This part holds a robot's battery pack down on its deck and keeps it from moving sideways; other pieces stop it lengthwise. The pack weighs 420 g, is 50 mm wide and 26 mm high, and has a flat top. A foam pad, 15 mm by 40 mm and 5 mm thick, goes between the pack and this part, and should be squeezed by about 30% so that nothing rattles.

The deck has two M3 threads in line across the pack, 34 mm either side of its centre. Students turn the robot over and set it down hard, which can throw the pack against this part with 21 N. A technician takes it off to change the pack. 60 a year.

Screwing the part down should set the foam's squeeze by itself, so I make it a rigid hat, not a belt. Its feet lie flat on the deck, and the underside of its top is then 29.5 mm up: 26 mm of pack and 3.5 mm of foam, squeezed by 1.5 mm.

It is a 15 mm strip of 1 mm aluminium 5052-H32, as wide as the pad, laser-cut and bent four times with an inside radius of 1 mm. The legs stand 0.7 mm clear of the pack on each side, enough to slip it over and little enough to guide it.

With 21 N spread over the 40 mm pad, the top bends by about 170 N mm if its ends are taken as hinged. That gives 170 / (15 x 1² / 6) = 68 MPa, under half of yield. The feet run out to 39.7 mm, so each screw has sheet all round it.

The model, in FreeCAD:

```python
"""Battery strap."""

import math

import FreeCAD as App
import Part
from FreeCAD import Vector

M3_CLEAR = 3.4
BATTERY = (130, 50, 26)
STRAP_T, STRAP_W, STRAP_FOOT, STRAP_SCREW_Y, STRAP_PLAY = 1, 15, 14, 34, 0.7
PAD, PAD_SQUEEZE = (STRAP_W, 40, 5), 1.5
STRAP_H = BATTERY[2] + PAD[2] - PAD_SQUEEZE


def fold(start, centre, end):
    """The quarter round of a bend about centre, from start to end."""
    first, second = start - centre, end - centre
    middle = centre + (first + second) * math.sqrt(0.5)
    return Part.Arc(start, middle, end).toShape()


def line(start, end):
    return Part.LineSegment(start, end).toShape()


y, top, w = BATTERY[1] / 2 + STRAP_PLAY, STRAP_H, STRAP_W / 2
foot = y + STRAP_FOOT

# Side profile of one half, from the middle of the top to the end of the foot
upper = Vector(-w, y - STRAP_T, top - STRAP_T)
lower = Vector(-w, y + 2 * STRAP_T, 2 * STRAP_T)
p = [
    Vector(-w, 0, top),
    Vector(-w, y - STRAP_T, top),
    Vector(-w, y, top - STRAP_T),
    Vector(-w, y, 2 * STRAP_T),
    Vector(-w, y + 2 * STRAP_T, 0),
    Vector(-w, foot, 0),
    Vector(-w, foot, STRAP_T),
    Vector(-w, y + 2 * STRAP_T, STRAP_T),
    Vector(-w, y + STRAP_T, 2 * STRAP_T),
    Vector(-w, y + STRAP_T, top - STRAP_T),
    Vector(-w, y - STRAP_T, top + STRAP_T),
    Vector(-w, 0, top + STRAP_T),
]
profile = Part.Wire([
    line(p[0], p[1]),
    fold(p[1], upper, p[2]),
    line(p[2], p[3]),
    fold(p[3], lower, p[4]),
    line(p[4], p[5]),
    line(p[5], p[6]),
    line(p[6], p[7]),
    fold(p[7], lower, p[8]),
    line(p[8], p[9]),
    fold(p[9], upper, p[10]),
    line(p[10], p[11]),
    line(p[11], p[0]),
])
half = Part.Face(profile).extrude(Vector(STRAP_W, 0, 0))

# Round the corners of the foot and drill it
corners = [e for e in half.Edges
           if e.CenterOfMass.y > foot - 0.01 and e.BoundBox.ZLength > STRAP_T / 2]
half = half.makeFillet(3, corners)
half = half.cut(Part.makeCylinder(M3_CLEAR / 2, 3 * STRAP_T, Vector(0, STRAP_SCREW_Y, -STRAP_T)))

strap = half.fuse(half.mirror(Vector(0, 0, 0), Vector(0, 1, 0))).removeSplitter()

result = strap
Part.show(result)
```
